Please close the open ends of a drone's payload rails. They are laminate tubes, 12 mm outside and 10 mm inside, cut square. At each end a rail clamp, 27 mm wide, sits round the tube with its face flush with the cut. Open ends collect grit, and their edges scratch hands and camera cases when gear is slid on.

The plug must go in by thumb, stay in through rotor vibration, and come out again without tools when a mount is slid on from the end. It should not stand out more than 4 mm, or noticeably beyond the tube's outside. The wall is only 1 mm thick and splits if it is wedged hard. It lives in sun and rain at -10 to 40 °C. Each aircraft takes four, so 4,000 a year.

A tube wall that splits when wedged needs a soft plug, and sun and rain point to EPDM rubber, moulded in one piece.

The shank is 10.6 mm across under the head and 10.4 mm near its end, so it is squeezed by about half a millimetre in the 10 mm bore. It is hollow, with a wall of 2.5 mm at most. It therefore yields inward and does not load the tube as a solid plug would. It reaches 8 mm in, and its tip tapers to 9.2 mm to find the hole.

The head is 3.5 mm thick, within the 4 mm allowed, and 12.2 mm across at the tube's end, which covers the cut edge with 0.1 mm over. Its outer edge has a 2 mm round, so hands and camera cases slide past.

The plug must come out without tools, but a plain rim stands only 0.1 mm over the tube and lies on the clamp's face, so a fingernail, about 0.5 mm thick, finds nothing to lift. The head therefore has a groove 1 mm wide and 1 mm deep all round, starting 0.5 mm from the tube's end. A nail enters it with 0.5 mm to spare and pulls on the 2 mm of head beyond it. Rubber this soft strips out of the mould over the groove.

The part in CadQuery (millimetres):

```python
"""Rail plug."""

import cadquery as cq

RUBBER_GRIP = 0.3
TUBE_WALL = 1
RAIL_D = 12
HEAD_T = 3.5
NAIL_GROOVE, NAIL_GROOVE_Z = 1, 0.5  # width and depth, and its start from the tube's end: a fingernail lifts the plug by it

r, rim = RAIL_D / 2 - TUBE_WALL + RUBBER_GRIP, RAIL_D / 2 + 0.1
low, high = NAIL_GROOVE_Z, NAIL_GROOVE_Z + NAIL_GROOVE
groove = [(rim, high), (rim - NAIL_GROOVE, high), (rim - NAIL_GROOVE, low), (rim, low)]
plug = (
    cq.Workplane("XZ")
    .polyline([(0, HEAD_T), (RAIL_D / 2, HEAD_T), *groove, (rim, 0), (r, 0), (r - 0.1, -7), (r - 0.7, -8), (3, -8), (2.8, 0), (0, 0)])
    .close()
    .revolve(360, (0, 0, 0), (0, 1, 0))
    .faces(">Z")
    .edges()
    .fillet(2)
)

result = plug
```
